One hose brings air to a glove, and five tubes carry it on to the digits. This part splits the flow inside a flat housing on the back of the hand.

Datum: z = 0 on the cloth, x toward the fingers, y toward the little finger. All tube axes are at z = 8.5.

- Four tubes (3 mm bore, 6 mm outside) leave forward from x = 1 at y = −18, −3, 10.5 and 28.5.
- One such tube leaves backward from x = −7 at y = −22.
- The hose (4 mm bore, 7 mm outside) arrives from behind at x = −7, y = 22. Ribs clamp it and the backward tube at x = −8.4.
- Rests at z = 4.5 in two cradles, 8.3 mm wide and centred on x = −3, at y = −11 and 4.
- A separate lid, 1.1 mm thick, closes it from z = 10.9. The housing's roof is at z = 12.1.
- Pressure up to 150 kPa, and vacuum down to −85 kPa when the pump draws the air out again; airtight under both. 30,000 a year.

Six connections on two sides and a long air space call for a moulded trough with a lid. I choose ABS because trough and lid weld together well, and the seam must hold 150 kPa.

The trough is 8 × 58 mm and 6.4 mm high, which fits the cradles with 0.3 mm to spare. Walls are 1.3 mm. The floor spans 5.4 mm, so its bending stress is about 0.15 × 5.4² / (2 × 1.3²) = 1.3 MPa, far below what ABS bears. The vacuum bends it the other way, with 0.7 MPa.

The forward barbs are 7 mm long and the backward ones 8 mm. The clamping ribs at x = −8.4 press the tubes onto a straight shank. Every barb has a 2 mm bore.

All barbs lie in one plane, z = 8.5. The mould parts there, and the walls taper 1° up and down from it. A bar of core pins on each long side forms the bores.

The model, in FreeCAD:

```python
"""Distributor."""

import math
import FreeCAD as App
import Part
from FreeCAD import Vector

LINE_H = 8.5  # tubes' centre over the cloth
BARB_L = 7
LONG_BARB_L = 8
BARB_CONE = 2.2
AIR_BORE = 2
HOSE_BARB = (4, 4.4, 4.9)
TUBE_BARB = (3.2, 4, 4.5)
GALLERY_X = (-7, 1)
GALLERY_Y = (-26, 32)
GALLERY_Z = (4.5, 10.9)
GALLERY_WALL = 1.3
OUTLETS, HOSE_Y, LOOP_Y = {"index": -18, "middle": -3, "ring": 10.5, "little": 28.5}, 22, -22


def rod(at, way, d, length):
    return Part.makeCylinder(d / 2, length, Vector(*at), Vector(*way))


def barb(at, way, size=TUBE_BARB, length=BARB_L, root=1):
    """A hose barb; its root reaches back into the wall that carries it."""
    tip, shank, ridge = (d / 2 for d in size)
    points = [(0, -root), (shank, -root), (shank, length - BARB_CONE), (ridge, length - BARB_CONE), (tip, length), (0, length), (0, -root)]
    profile = Part.Face(Part.makePolygon([Vector(r, 0, z) for r, z in points]))
    nipple = profile.revolve(Vector(0, 0, 0), Vector(0, 0, 1), 360)
    nipple.Placement = App.Placement(Vector(*at), App.Rotation(Vector(0, 0, 1), Vector(*way)))
    return nipple


GALLERY_PORTS = [(GALLERY_X[1], y, 1) for y in OUTLETS.values()] + [(GALLERY_X[0], y, -1) for y in (HOSE_Y, LOOP_Y)]


def gallery_outline(z, inset):
    # the corner centres stay put, whatever the inset
    x0, x1 = GALLERY_X[0] + 2, GALLERY_X[1] - 2
    y0, y1 = GALLERY_Y[0] + 2, GALLERY_Y[1] - 2
    corners = [(x1, y1, 0), (x0, y1, 90), (x0, y0, 180), (x1, y0, 270)]
    arcs = [Part.makeCircle(2 - inset, Vector(x, y, z), Vector(0, 0, 1), a, a + 90) for x, y, a in corners]
    edges = []
    for arc, following in zip(arcs, arcs[1:] + arcs[:1]):
        edges += [arc, Part.makeLine(arc.Vertexes[-1].Point, following.Vertexes[0].Point)]
    return Part.Wire(edges)


def gallery_block(z, end_z, inset, taper=1):
    """A solid from z to end_z that narrows towards end_z."""
    end_inset = inset + abs(end_z - z) * math.tan(math.radians(taper))
    return Part.makeLoft([gallery_outline(z, inset), gallery_outline(end_z, end_inset)], True, True)


def make_distributor():
    trough = gallery_block(LINE_H, GALLERY_Z[1], 0)
    trough = trough.fuse(gallery_block(LINE_H, GALLERY_Z[0], 0)).removeSplitter()
    for x, y, side in GALLERY_PORTS:
        trough = trough.fuse(barb((x, y, LINE_H), (side, 0, 0), HOSE_BARB if y == HOSE_Y else TUBE_BARB, BARB_L if side > 0 else LONG_BARB_L))
    trough = trough.cut(gallery_block(GALLERY_Z[1], GALLERY_Z[0] + GALLERY_WALL, GALLERY_WALL))
    for x, y, side in GALLERY_PORTS:
        trough = trough.cut(rod((x - 2 * side, y, LINE_H), (side, 0, 0), AIR_BORE, 2 * LONG_BARB_L))
    return trough.removeSplitter()


result = make_distributor()
Part.show(result)
```
